Design a post that keeps two hub plates apart near the middle of a drone. It stands on a 4 mm ring lying on the lower plate and reaches the upper plate; the plates' faces are 30 mm apart. One M3 screw passes through everything and pulls with 1,150 N.

The post stands between two 25 mm tubes. Their axes pass 16.6 mm from the post's axis, one on each side, 11 mm above its lower end. The post mustn't touch them, since they are slid in and out for repair. At the top it bears on a rib 7 mm wide. We need 6,000 a year, for outdoor use. Assembly is by hand, and nobody should have to look which way up it goes.

The gap less the ring leaves a length of 26 mm. I turn the post from 6061 bar, with a 3.2 mm bore for the screw, and anodise it orange.

The ends are 7 mm in diameter, the full width of the rib. Between them the post narrows to 5.8 mm. At the tubes' widest point that leaves 16.6 - 12.5 - 2.9 = 1.2 mm on each side, about twice what a straight 7 mm post would give.

The waist still has 18 mm² of metal, so the screw's 1,150 N makes 63 MPa, far below the alloy's yield. Short cones lead from the ends to the waist. Both ends are alike, so the post fits either way up.

CAD program (FreeCAD, mm):

```python
"""Centre post."""

import FreeCAD as App
import Part
from FreeCAD import Vector

CLAMP_H = 15
RING_T = 4
POST_D, POST_WAIST, POST_END, POST_TAPER, POST_BORE = 7, 5.8, 4, 1.5, 3.2
POST_L = 2 * CLAMP_H - RING_T
TURNED_EDGE = 0.3


def post_profile():
    """Radius and height along a post's outside."""
    r, waist, e = POST_D / 2, POST_WAIST / 2, TURNED_EDGE
    lower = [(r - e, 0), (r, e), (r, POST_END), (waist, POST_END + POST_TAPER)]
    return lower + [(x, POST_L - z) for x, z in lower[::-1]]


points = [(POST_BORE / 2, 0), *post_profile(), (POST_BORE / 2, POST_L)]
outline = Part.makePolygon([Vector(x, 0, z) for x, z in points + points[:1]])
post = Part.Face(outline).revolve(Vector(0, 0, 0), Vector(0, 0, 1), 360)

result = post
Part.show(result)
```
